This arm carries one rotor of a 137 g quadcopter. Datum: rotor axis at floor level, x outward, z up.

- Body: its side crosses the arm's axis at x -70.4, at 52°. Bosses end at z 56.5: 3 mm wide at (-80.6, 3.6) and (-71.4, -8.2), 3.4 mm at (-86.5, -1), with pilots for 1.2 and 1.7 mm screws.
- Rotor: two 4 x 2 mm bearings, outer faces at z 50.5 and 64.3. A landing pushes up with 7 N at x -3.
- Motor: 8.5 x 20 mm, at x -10.5, front face down at z 46.8. It needs air, and its leads leave at the top.
- Below: a cap, radius 13.6, meets the arm at z 49.5, screwed at (0, ±11.2); then a cover, screwed at (-22.5, 0), (-70, 8) and (-56, -7.9).
- Light: a 40 x 3.6 mm board lies in the cover and must be held down at x -56.5 and -36.5, where its back is at z 53.0 and 50.75.
- Guard: two barbed tongues, 1.85 x 4.85 mm from z 49.6 up, enter 6.3 mm either side of a line turned -7°.

200,000 a year.

One piece must hold the gear centres, the motor and the root, so I mould it in ABS as a channel open below, with 0.9 mm walls. It widens and deepens toward the body, where bending is greatest.

A central tower seats both bearings against shoulders, and a rib ties it to the motor's tube to keep the 10.5 mm centres. Four ribs grip the can with 0.09 mm of squeeze. Above the can they step inward as a stop, which leaves the leads 2.5 mm to bend. Three slots cool the motor, and a 3 mm hole in the lid lets a worn one be pushed out.

At the root, two ears sit over the outer bosses, and a gusseted heel reaches the third, 7.5 mm further into the body. A 7 N landing, 59 mm out from the ears, presses it onto its boss with 7 x 59 / 7.5 = 55 N.

The guard's tongues pass through slots in the pod's wall into two windows of a 1 mm bulkhead, so they are held at root and tip.

Two posts under the roof hold the light board down, with their ends cut to its slope. The board lies lower toward the rotor: a post that ended at z 52 would meet it at x -56.5, but at x -36.5 would stop 1.25 mm short and leave that end loose. So the post there reaches down to z 50.75.

The model, in CadQuery:

```python
"""Arm A."""

import math
import cadquery as cq

WALL, SMALL_WALL, COVER_WALL = 0.9, 1.05, 0.75  # of the large mouldings, of the small ones, and of the PP covers
DRAFT = 0.7
SMALL_PILOT = 0.95
SMALL_CLEAR = 1.4
SMALL_WELL = 2.7
BIG_CLEAR = 1.9
BIG_WELL = 3.5
BOSS_D, BIG_BOSS_D = 2.9, 3.4
BOARD_T = 0.8
ROTOR_XY = 80  # the rotors stand on a square
ARM_ANGLE = 52  # from the long axis
GUARD_SKEW = 45 - ARM_ANGLE
GROOVE_W, GROOVE_DEPTH = 0.8, 0.3
SEAM_Z, SEAM_KNEE, SEAM_RISE = 49.5, 13, 0.114
BEAM_S = (15, 95)
BEAM_HALF, BEAM_TOP_HALF, BEAM_TOP_Z = (8, 14), (5.9, 9.8), (55.8, 68.4)
PANEL_DEPTH, PANEL_RIM, PANEL_Y = GROOVE_DEPTH, 1.7, (29, 53.5)
STRIPE_Y, STRIPE_PITCH, STRIPE_W = 55.5, 3.3, 1.9
ROOT_Y, ROOT_EARS, EAR_Z = 22.3, [(27.5, 18.7), (42.5, 18.7)], (56, 57.6)  # in the fuselage's frame
EAR_SEAT_Z, HEEL_T, HEEL_Z = 56.5, 1.7, (60, 65.5)  # the heel is screwed to the body's third boss, so that the root bears bending both ways
HEEL_SCREW, HEEL_R = (ROOT_EARS[0][0], 11.2), BIG_WELL / 2 + WALL
WIRE_GATE_X, WIRE_GATE_TOP = (30.6, 39.4), 61.5
POD_R, POD_TOP_Z, CONE_TOP_R, CONE_TOP_Z, CROWN_Z = 13.6, 57.5, 5.2, 62.1, 63.7
TOWER_R, TOWER_Z = 3.3, (50.5, 64.3)
POD_RIBS = (-62, 0, 62)
TUBE_Z, GRIP_RIBS, GRIP_W = 53, (-122, -40, 40, 122), (0.3, 1.4)  # foot of the motor's tube; the ribs in it, and their width at crest and base
HOUSING_R, HOUSING_WALL, HOUSING_TOP_Z, DUCT_HALF, DUCT_S = 5.55, 0.95, 70.2, 3.9, (17.1, 18.2)
HOUSING_SLOTS, HOUSING_HOLE_D = [(-80, 61), (0, CROWN_Z + 0.3), (80, 61)], 3  # angle and foot of each slot; a worn motor is pushed out through the hole
LEAD_D = 0.7
HOLDER_S = 46.5
HOLDER_Y = -1.85
POD_SCREWS = [(0, -11.2), (0, 11.2)]
COVER_DEPTH = 3.8
COVER_SCREWS = [(-22.5, 0), (-70, 8), (-56, -7.9)]
LENS_S = 46.5
LENS_WALL = 0.8
LIGHT_POST_X = 10
GUARD_SLOT_Y = (5.3, 7.3)
GUARD_SLOT_TOP_Z = 54.5
GUARD_LIP = (11, 8.85, 1.5)
BULKHEAD_T, BULKHEAD_Z, WINDOW_TOP_Z = 1, 48.5, 52.3  # a wall across the pod, whose two windows hold the tips of the guard's tongues
GUARD_KNEE_X = 8
MODULE = 0.3
PINION_TEETH = 10
WHEEL_TEETH = 60
MOTOR_S = MODULE * (PINION_TEETH + WHEEL_TEETH) / 2
MOTOR_D = 8.5
MOTOR_L = 20
MOTOR_FACE_Z = 46.8
BEARING_D = 4
BEARING_W = 2
RACE_D = (2.3, 3.2)
PRESS, MOTOR_GRIP = 0.04, 0.09
Z_AXIS = (0, 0, 0), (0, 0, 1)


def slope(degrees):
    return math.tan(math.radians(degrees))


def between(x, xs, ys):
    """The straight line through two points, at x."""
    return ys[0] + (ys[1] - ys[0]) * (x - xs[0]) / (xs[1] - xs[0])


def rect(x0, x1, y0, y1):
    return [(x0, y0), (x1, y0), (x1, y1), (x0, y1)]


def centred(length, width):
    return rect(-length / 2, length / 2, -width / 2, width / 2)


def both_sides(half):
    """A closed outline from its half at +y."""
    return [(x, -y) for x, y in half] + [(x, y) for x, y in half[::-1] if y]


def inset(points, by):
    """The polygon with each side moved inward."""
    corners = [cq.Vector(x, y, 0) for x, y in points]
    turn = math.copysign(1, sum(a.cross(b).z for a, b in zip(corners, corners[1:] + corners[:1])))
    normals = [cq.Vector(0, 0, turn).cross(b - a).normalized() for a, b in zip(corners, corners[1:] + corners[:1])]
    moved = [p + (m + n) * (by / (1 + m.dot(n))) for p, m, n in zip(corners, normals[-1:] + normals, normals)]
    return [(p.x, p.y) for p in moved]


def level(points, z):
    return cq.Wire.makePolygon([cq.Vector(x, y, z) for x, y in points], close=True)


def ruled(*wires):
    return cq.Workplane(obj=cq.Solid.makeLoft(list(wires), True))


def rib(points, root, tip, draft=DRAFT):
    """A prism along z that has this outline at its tip and grows toward its root."""
    if not draft:
        return cq.Workplane("XY", origin=(0, 0, root)).polyline(points).close().extrude(tip - root)
    return ruled(level(inset(points, -abs(tip - root) * slope(draft)), root), level(points, tip))


def turned(profile, x=0, y=0):
    """A solid of revolution about an upright axis, from (r, z) corners."""
    return cq.Workplane("XZ").polyline(profile).close().revolve(360, (0, 0, 0), (0, 1, 0)).translate((x, y, 0))


def post(d, root, tip, x=0, y=0, draft=DRAFT):
    """A round boss or core pin along z, d across at its tip."""
    return turned([(0, root), (d / 2 + abs(tip - root) * slope(draft), root), (d / 2, tip), (0, tip)], x, y)


def bore(d, mouth, end, x=0, y=0, lead=0.2):
    """A straight hole with a lead-in at its mouth."""
    way = math.copysign(1, end - mouth)
    return turned([(0, mouth), (d / 2 + lead, mouth), (d / 2, mouth + way * lead), (d / 2, end), (0, end)], x, y)


def across(points, y0, y1):
    """A prism along y, from (x, z) corners."""
    return cq.Workplane("XZ", origin=(0, y0, 0)).polyline(points).close().extrude(y0 - y1)


def pilot(d, mouth, end, x=0, y=0):
    """A cored screw hole with draft and a lead-in, d across at half its depth."""
    way, taper = math.copysign(1, end - mouth), abs(end - mouth) / 2 * slope(DRAFT)
    return turned([(0, mouth), (d / 2 + taper + 0.15, mouth), (d / 2 + taper, mouth + way * 0.2), (d / 2 - taper, end), (0, end)], x, y)


def in_arm(part):
    """A part in the fuselage's frame, as the rear right arm sees it."""
    return part.translate((-ROTOR_XY, -ROTOR_XY, 0)).rotate(*Z_AXIS, -ARM_ANGLE)


def seam_z(s):
    return SEAM_Z + max(s - SEAM_KNEE, 0) * SEAM_RISE


def under_seam(lift=0.0):
    """All that lies under the seam between an arm and its cover and cap."""
    return across([(60, 10), (60, SEAM_Z + lift), (-SEAM_KNEE, SEAM_Z + lift), (-150, seam_z(150) + lift), (-150, 10)], -70, 70)


def outboard_of(y):
    """All that lies beyond that distance from the fuselage's middle, in the arm's frame."""
    return in_arm(rib(rect(-50, 150, y + 0.2, 150), 44, 72, 1))


def beam(depth, sink=0.0):
    """The arm's tapering beam, depth under its skin; sink lowers its top further."""
    wires = []
    for s in (7, BEAM_S[1]):
        half, top_half, top = (between(s, BEAM_S, v) for v in (BEAM_HALF, BEAM_TOP_HALF, BEAM_TOP_Z))
        seam = SEAM_Z + (s - SEAM_KNEE) * SEAM_RISE
        side = [(between(z, (seam, top), (half, top_half)) - depth * 1.05, z) for z in (seam - 1.5 - depth, top - depth - sink)]
        wires.append(cq.Wire.makePolygon([cq.Vector(-s, y, z) for y, z in side + [(-y, z) for y, z in side[::-1]]], close=True))
    return ruled(*wires)


def pod_r(z):
    return POD_R - abs(z - SEAM_Z) * slope(1)


def arm_body(depth):
    """Beam, pod and motor housing: the skin (depth 0) or the room at that depth under it."""
    wall = depth * HOUSING_WALL / WALL
    foot, top = SEAM_Z - 1.5 - depth, HOUSING_TOP_Z - depth
    lean = (DUCT_S[1] - DUCT_S[0]) / (HOUSING_TOP_Z - BEAM_TOP_Z[0])
    duct = []
    for z in (51, top):
        half = DUCT_HALF - wall + (top - z) * slope(DRAFT)
        duct.append(level(rect(-DUCT_S[0] + wall - lean * (HOUSING_TOP_Z - z), -MOTOR_S, -half, half), z))
    pod = turned([(0, foot), (POD_R - depth + (SEAM_Z - foot) * slope(1), foot), (pod_r(POD_TOP_Z) - depth, POD_TOP_Z - depth * 0.6),
                  (CONE_TOP_R - depth, CONE_TOP_Z - depth * 0.6), (CONE_TOP_R - 0.05 - depth, CROWN_Z - depth), (0, CROWN_Z - depth)])
    return (
        beam(depth, PANEL_DEPTH * depth / WALL)
        .intersect(outboard_of(ROOT_Y + depth))
        .union(pod)
        .union(post(2 * (HOUSING_R - wall), 51, top, -MOTOR_S, 0, 1))
        .union(ruled(*duct))
    )


def housing_slots():
    """Cooling slots down the motor housing, through which the downwash reaches the can."""
    outline = rect(HOUSING_R - HOUSING_WALL - 0.35, HOUSING_R + 0.6, -1, 1)
    return [rib(outline, HOUSING_TOP_Z + 1, foot, 1).rotate(*Z_AXIS, angle).translate((-MOTOR_S, 0, 0)) for angle, foot in HOUSING_SLOTS]


def guard_ways():
    """For each tongue of the guard, the slot in the pod's wall and the window in the bulkhead."""
    way = [(-BULKHEAD_T, SEAM_Z), (POD_R + 1, SEAM_Z), (POD_R + 1, GUARD_SLOT_TOP_Z), (GUARD_KNEE_X, GUARD_SLOT_TOP_Z), (BULKHEAD_T, WINDOW_TOP_Z), (-BULKHEAD_T, WINDOW_TOP_Z)]
    return [across(way, side * GUARD_SLOT_Y[0], side * GUARD_SLOT_Y[1]).rotate(*Z_AXIS, GUARD_SKEW) for side in (-1, 1)]


def pod_seam():
    """The line across the pod's wall over the guard's slots."""
    band = turned(rect(pod_r(GUARD_SLOT_TOP_Z) - GROOVE_DEPTH + 0.1, POD_R + 1, GUARD_SLOT_TOP_Z - GROOVE_W / 2, GUARD_SLOT_TOP_Z))
    length = rib(rect(0, POD_R + 1, -sum(GUARD_SLOT_Y) / 2, sum(GUARD_SLOT_Y) / 2), SEAM_Z, POD_TOP_Z, 0)
    return band.intersect(length).rotate(*Z_AXIS, GUARD_SKEW)


def wire_gate():
    return in_arm(rib(rect(*WIRE_GATE_X, ROOT_Y - 1, ROOT_Y + WALL + 0.5), 50, WIRE_GATE_TOP, 3))


def roof_z(s):
    """The underside of the beam's top."""
    return between(s, BEAM_S, BEAM_TOP_Z) - WALL - PANEL_DEPTH


def cover_boss_z(x):
    """Where a boss of the arm stands on the cover's."""
    return seam_z(-x) - 0.7


LENS_PLACE = cq.Plane(
    origin=(-LENS_S, 0, seam_z(LENS_S) - COVER_DEPTH + COVER_WALL + 0.01), xDir=(1, 0, -SEAM_RISE), normal=(SEAM_RISE, 0, 1)
)  # on the cover's floor


def make_panels():
    """The sunk panel and stripes on the beam's top."""
    bands = [PANEL_Y] + [(STRIPE_Y + k * STRIPE_PITCH, STRIPE_Y + k * STRIPE_PITCH + STRIPE_W) for k in range(3)]
    panels = cq.Workplane()
    for band in bands:
        panels = panels.union(in_arm(rib(rect(0, 100, *band), 50, 75, 0)))
    return (
        panels.intersect(rib(both_sides([(-s, half - PANEL_RIM) for s, half in zip(BEAM_S, BEAM_TOP_HALF)]), 50, 75, 0))
        .cut(beam(0).translate((0, 0, -PANEL_DEPTH)))
        .cut(under_seam(2))
        .cut(rib(rect(-DUCT_S[1] - 1, 0, -POD_R, POD_R), 50, 75, 0))  # they end at the motor's duct
    )


def make_inside():
    """The bosses, posts and ribs under the arm's skin."""
    inside = cq.Workplane()
    for x, y in POD_SCREWS:
        inside = inside.union(post(BOSS_D, 62, SEAM_Z, x, y))
    for x, y in COVER_SCREWS:
        inside = inside.union(post(BOSS_D - 0.1, 68, cover_boss_z(x), x, y))
    for side in (-1, 1):  # hold the light board down; the next line cuts them to its back
        inside = inside.union(rib(centred(1.8, SMALL_WALL), 68, 50).translate((-LENS_S + side * LIGHT_POST_X, 0, 0)))
    inside = inside.cut(cq.Workplane(LENS_PLACE).workplane(offset=LENS_WALL + BOARD_T).rect(2 * (LIGHT_POST_X + 3), 4).extrude(-8))
    for side in (-1, 1):  # the fork for the motor's leads
        prong = rib(rect(-1, 1, side * LEAD_D, side * (LEAD_D + WALL)), roof_z(HOLDER_S) + 0.4, roof_z(HOLDER_S) - 2.2, 0)
        inside = inside.union(prong.translate((-HOLDER_S, HOLDER_Y, 0)))
    inside = inside.union(rib(rect(-MOTOR_S + 5, -2.6, -SMALL_WALL / 2, SMALL_WALL / 2), CROWN_Z, TUBE_Z + 0.5))  # keeps the gears' centres
    for angle in (0, 120, 240):
        locator = rib(rect(POD_R - WALL - 1.15, POD_R - WALL - 0.05, -0.55, 0.55), 60, SEAM_Z - 1.2)  # locate the cap
        backing = rib(rect(POD_R - WALL - 0.4, POD_R - WALL / 2, -0.5, 0.5), 60, SEAM_Z + 0.1)
        inside = inside.union(locator.rotate(*Z_AXIS, angle)).union(backing.rotate(*Z_AXIS, angle))
    for side in (-1, 1):  # the bulkhead, from the tower to each screw's boss
        bulkhead = rib(rect(-BULKHEAD_T / 2, BULKHEAD_T / 2, side * (TOWER_R - 0.6), side * (POD_SCREWS[1][1] - 0.4)), CROWN_Z, SEAM_Z + 0.1, 0.6)
        inside = inside.union(bulkhead.rotate(*Z_AXIS, GUARD_SKEW))
    x, y = ROOT_EARS[0]
    inside = inside.union(in_arm(rib(rect(x - WALL / 2, x + WALL / 2, ROOT_Y, ROOT_Y + 12), 68, EAR_Z[1])))  # carries the heel's gusset on to the side wall
    return inside.intersect(arm_body(WALL / 2))


def make_ears():
    """The ears and the heel at the arm's root; in the fuselage's frame."""
    ears = cq.Workplane()
    for x, y in ROOT_EARS:
        ears = ears.union(
            cq.Workplane("XY", origin=(0, 0, EAR_Z[0]))
            .moveTo(x - 2.6, y)
            .threePointArc((x, y - 2.6), (x + 2.6, y))
            .lineTo(x + 2.6, ROOT_Y + WALL / 2)
            .lineTo(x - 2.6, ROOT_Y + WALL / 2)
            .close()
            .extrude(EAR_Z[1] - EAR_Z[0])
        )
    (x, y), (outer_x, _) = ROOT_EARS
    ears = (
        ears.union(rib(rect(outer_x - 2.4, outer_x + 2.4, ROOT_Y - 0.6, ROOT_Y + WALL / 2), EAR_Z[1] - 0.1, EAR_Z[1] + 2.6))
        .union(rib(rect(x - HEEL_T / 2 - 0.2, x + HEEL_T / 2 + 0.2, HEEL_SCREW[1], y), *EAR_Z, 0))
        .union(heel())
        .union(post(2 * HEEL_R + 0.2, *EAR_Z, *HEEL_SCREW, 0))
        .cut(bore(BIG_CLEAR, EAR_Z[1], EAR_Z[0], *HEEL_SCREW, 0.1))
        .cut(bore(BIG_BOSS_D + 0.25, EAR_Z[0], EAR_SEAT_Z, *HEEL_SCREW, 0.1))
    )
    for x, y in ROOT_EARS:
        ears = ears.cut(bore(SMALL_CLEAR, EAR_Z[1], EAR_Z[0], x, y, 0.1))
        ears = ears.cut(bore(BOSS_D + 0.25, EAR_Z[0], EAR_SEAT_Z, x, y, 0.1))  # takes the lower shell's boss
    return ears


def make_arm_a():
    """Rear right and front left: the arms of the clockwise rotors."""
    arm = arm_body(0)
    pod_rib = across([(CONE_TOP_R - 0.5, CONE_TOP_Z - 0.2), (CONE_TOP_R - 0.5, CONE_TOP_Z + 0.9), (POD_R - 0.5, POD_TOP_Z + 0.6), (POD_R - 0.5, POD_TOP_Z - 0.3)], -1, 1)
    for angle in POD_RIBS:
        arm = arm.union(pod_rib.rotate(*Z_AXIS, angle))
    x, y, width = GUARD_LIP
    for side in (-1, 1):  # round lips beside the guard's slots
        lip = rib(rect(x - 1.8, x, side * y - width / 2 + 0.05, side * y + width / 2 - 0.05), SEAM_Z - 0.5, GUARD_SLOT_TOP_Z)
        nose = post(width, SEAM_Z - 0.5, GUARD_SLOT_TOP_Z, x, side * y)
        arm = arm.union(lip.rotate(*Z_AXIS, GUARD_SKEW)).union(nose.rotate(*Z_AXIS, GUARD_SKEW))
    arm = (
        arm.cut(make_panels())
        .cut(arm_body(WALL))
        .cut(under_seam())
        .union(make_inside())
        .union(in_arm(make_ears()))
    )
    for side in (-1, 1):  # the sills of the bulkhead's windows
        outline = rect(-BULKHEAD_T / 2, BULKHEAD_T / 2, side * (GUARD_SLOT_Y[0] - 1.4), side * (GUARD_SLOT_Y[1] + 1.4))
        arm = arm.union(rib(inset(outline, 0.03), SEAM_Z + 0.1, BULKHEAD_Z, 1).rotate(*Z_AXIS, GUARD_SKEW))
    tower = turned([(0, TOWER_Z[0]), (TOWER_R - 0.38, TOWER_Z[0]), (TOWER_R - 0.15, CROWN_Z - 0.5), (TOWER_R + 0.05, CROWN_Z - 0.5), (TOWER_R, TOWER_Z[1]), (0, TOWER_Z[1])])
    arm = (
        arm.union(tower)
        .union(motor_seat())
        .cut(bore(BEARING_D - PRESS, TOWER_Z[0], TOWER_Z[0] + BEARING_W))
        .cut(bore(BEARING_D - PRESS, TOWER_Z[1], TOWER_Z[1] - BEARING_W))
        .cut(post(RACE_D[1], TOWER_Z[0] + 1, TOWER_Z[1] - 1))
    )
    for x, y in POD_SCREWS:
        arm = arm.cut(pilot(SMALL_PILOT, SEAM_Z, POD_TOP_Z - 0.5, x, y))
    for x, y in COVER_SCREWS:
        arm = arm.cut(pilot(SMALL_PILOT, cover_boss_z(x), cover_boss_z(x) + 5.3, x, y))
    arm = arm.cut(bore(HOUSING_HOLE_D, HOUSING_TOP_Z, HOUSING_TOP_Z - WALL - 0.2, -MOTOR_S, 0, 0.1))
    for opening in housing_slots() + guard_ways() + [pod_seam(), wire_gate()]:
        arm = arm.cut(opening)
    return arm


def heel():
    """The gusset over the inner ear and the heel's, with a well for each screw; in the fuselage's frame."""
    (x, y), toe, root = ROOT_EARS[0], HEEL_SCREW[1] - HEEL_R, EAR_Z[1] - 0.1
    gusset = rib(rect(x - HEEL_T / 2, x + HEEL_T / 2, HEEL_SCREW[1], y), root, HEEL_Z[1])
    gusset = gusset.union(rib(rect(x - 1.1, x + 1.1, y, ROOT_Y + WALL / 2), root, HEEL_Z[1] - 0.1))
    for place, well, wall in (((x, y), SMALL_WELL, WALL), (HEEL_SCREW, BIG_WELL, WALL - 0.05)):
        gusset = gusset.union(post(well + 2 * wall - 0.06, root, HEEL_Z[1], *place, 1))
        gusset = gusset.cut(post(well - 0.1, HEEL_Z[1] + 1, EAR_Z[1], *place))
    slant = [(end, between(end, (toe, ROOT_Y - 2), HEEL_Z)) for end in (0, 40)]
    above = cq.Workplane("YZ", origin=(x, 0, 0)).polyline(slant + [(40, 90), (0, 90)]).close().extrude(10, both=True)
    return gusset.cut(above)


def motor_seat():
    """The motor's tube inside the pod, with four ribs that grip the can and step in above it, which leaves the leads room to bend."""
    rear, foot, inner = MOTOR_FACE_Z + MOTOR_L, TUBE_Z, HOUSING_R - HOUSING_WALL
    seat = (
        turned([(inner + (HOUSING_TOP_Z - WALL - z) * slope(1), z) for z in (CROWN_Z, foot)] + [(HOUSING_R + 0.25, foot), (HOUSING_R + 0.4, CROWN_Z)])
        .intersect(arm_body(WALL / 2).translate((MOTOR_S, 0, 0)))
        .cut(rib(rect(-8, 0, -DUCT_HALF + WALL - 0.1, DUCT_HALF - WALL + 0.1), foot - 1, CROWN_Z + 0.5))  # way for the leads
    )
    grip, top = (MOTOR_D - MOTOR_GRIP) / 2, HOUSING_TOP_Z - 0.5
    profile = [(grip + 0.4, foot), (inner + 0.6, foot), (inner + 0.6, top), (grip - 0.8, top), (grip - 0.8, rear), (grip, rear), (grip, foot + 1)]
    crest, base = (width / 2 for width in GRIP_W)
    wedge = both_sides([(grip - 1, crest), (grip + 0.2, crest), (grip + 0.2 + base - crest, base), (HOUSING_R, base)])
    grip_rib = across(profile, -1, 1).intersect(rib(wedge, HOUSING_TOP_Z, foot - 1, 0.55))
    for angle in GRIP_RIBS:
        seat = seat.union(grip_rib.rotate(*Z_AXIS, angle))
    return seat.translate((-MOTOR_S, 0, 0))


result = make_arm_a()
```
